A small sprung arm under our cleaning robot carries a wheel that measures travel. It needs three fixed pins, and I'd like one part for all of them: 900 a year.

- Pivot: stands on a steel wall; the arm with its bush has a 10 mm bore, is 9 mm long and turns on it.
- Stop: stands on the same wall beside the pivot, and the edge of a hole in the arm strikes it.
- Wheel axle: stands on the arm; the wheel has a 10 mm bore and is 9 mm thick.

Each place has an M6 thread behind it; on the wall the screw first passes a slot 6.6 mm wide. An 18 mm washer closes the free end. The wheel must stay at least 10.5 mm off the arm, because a 6 mm sensor, 3.5 mm screw heads and a 1 mm gap lie between. Side loads stay around 30 N. Wet, outdoors.

Pivot and wheel axle both need a 10 mm journal for something 9 mm long, and the stop only has to stand in the arm's way. So one pin can serve if it is made for the wheel, which needs the most height. The foot is 10.5 mm long, just the sensor, gap and screw heads. The whole pin is 20 mm, which leaves 0.5 mm of end float for the 9 mm part.

The journal is 9.9 mm, 0.1 mm under the bores. A 6.6 mm hole runs right through, so an M6 screw clamps pin and washer to the base while wheel or arm stays free. The foot is 16 mm across: it spans the slot in the wall and gives the bore a shoulder to run on.

Stainless 303 turns well and needs no coating in the wet. The pin is turned, drilled and parted off the bar in one go, and then only its foot is faced. At 30 N the size comes from the bores, not from strength.

The model, in FreeCAD:

```python
"""Count pin. Three alike: the arm's pivot, its stop and the wheel's axle."""

import FreeCAD as App
import Part
from FreeCAD import Vector

CLEAR = {3: 3.4, 4: 4.5, 5: 5.5, 6: 6.6, 8: 9}  # clearance holes, ISO 273
LEAD = 0.5  # chamfer on the foot's rim
COUNT_WHEEL_W = 9
TARGET_H = 3.5
COUNT_SENSOR = (30, 10, 6)
COUNT_GAP = 1
BUSH_BORE = 10
COUNT_PLAY, COUNT_FLOAT = 0.1, 0.5  # round the pins, and along them
COUNT_FOOT, COUNT_FOOT_L = 16, COUNT_SENSOR[2] + COUNT_GAP + TARGET_H
COUNT_PIN_L = COUNT_FOOT_L + COUNT_FLOAT + COUNT_WHEEL_W


def half_section(points):
    """The face (radius, z) that is revolved about Z."""
    corners = [Vector(r, 0, z) for r, z in points]
    return Part.Face(Part.makePolygon(corners + corners[:1]))


COUNT_SEAT = BUSH_BORE - COUNT_PLAY

bore, foot, seat = CLEAR[6] / 2, COUNT_FOOT / 2, COUNT_SEAT / 2
pin = half_section([(bore, 0), (foot, 0), (foot, COUNT_FOOT_L - LEAD), (foot - LEAD, COUNT_FOOT_L), (seat, COUNT_FOOT_L), (seat, COUNT_PIN_L - 0.3),
                    (seat - 0.3, COUNT_PIN_L), (bore, COUNT_PIN_L)]).revolve(Vector(0, 0, 0), Vector(0, 0, 1), 360)

result = pin
Part.show(result)
```
